- Bellows cover the rail and rack along each side of a laser cutter's bed. This part supports the bellows' inner edge and closes the gap beside it, through which slag dust would reach the rack.
- Positions: x from the machine's centre, z from the floor.
- Table side: upright face at x 779.
- Girder: inner face at x 808, top at z 600. Its edge is rounded 9, so the flat begins at x 817. Between it and the table side, 29 is open to the slag hoppers.
- Bellows: the inner leg covers x 785 to 818 and slides at z 625, from y 375 to 4388. The moving skirt passes at z 626.
- Rack bar: begins at x 821 and runs from y 890 to 4090. Its top is at z 632, its milled rack seat at z 628.
- The front and rear bellows weigh about 2 kg each and move at up to 1.4 m/s.
- Hot dust from the hopper side, two shifts a day.
- Make 600 a year.

Two jobs meet here: a smooth way at z 625 and a wall against dust. A stock angle does both. It is S235, 40 x 20 x 4, sawn to 4013, the bellows' full length.

It lies with its wide leg on top. That leg starts against the table side at x 779 and reaches 819, so it bridges the 29 gap and lies under the whole sliding edge, 785 to 818. The short leg hangs down at x 815 to 819 and ends 5 above the girder. The rack bar is still 2 away.

A flat strip laid on the girder could not close the gap and hold the bellows 25 higher. A solid bar of the same outline would weigh 40 x 20 / 224 = 3.6 times as much.

The stock angle with a short leg of 25 would stand on the girder, but it misses on two points. Its height comes from the unmilled girder, and a rolled leg of 25 may itself be 1 over, which uses up the whole 1 under the skirt. And beside the rack bar its seam on the girder lies in a slot 2 wide and 25 deep, where no torch reaches. With the leg of 20, the track can be set to height clear of the girder.

The track is stitch-welded along the table only, after the bed's stress relief but before its milling, because the welds' shrinkage could pull milled seats out of true. The tops of both tracks are kept level within 1. The seats for rack and rail are then milled together, the rack's 3 above the tracks' highest point, so the skirt clears them by at least 1. The stitches have only the track's 7 kg and the bellows to carry. Stitches alone would let dust through, so the table seam gets sealer, and so does the slot beside the rack bar. Before and behind that bar, sealer fills the 5 under the short leg. The track is painted with the bed and needs no machining, because the bellows follow small errors.

The model, in OpenSCAD:

```openscad
// Inner bellows track, drawn upside down.
// z = 0 is its sliding face, at z 625 in the machine, and z runs down from there.
// x = 0 is its edge beside the rack bar, at x 819, and x runs toward the table side.
// y = 0 is the middle of its length.

$fn = 96;

CABINET_Y = 375;
BED_Z = 600;  // top of girders and cross tubes
GIRDER_GAP = 5;  // under the short leg, so the unmilled girder doesn't set the track's height
WAY_Y = [CABINET_Y, 4388];
WAY_Z = [625, 695];
INNER_TRACK = [40, WAY_Z[0] - BED_Z - GIRDER_GAP, 4];  // the angle's width, height and wall

wide = INNER_TRACK[0];
high = INNER_TRACK[1];
wall = INNER_TRACK[2];

module track() {
    rotate([90, 0, 0])
        linear_extrude(height = WAY_Y[1] - WAY_Y[0], center = true)
            polygon([[0, 0], [wide, 0], [wide, wall], [wall, wall], [wall, high], [0, high]]);
}

track();
```
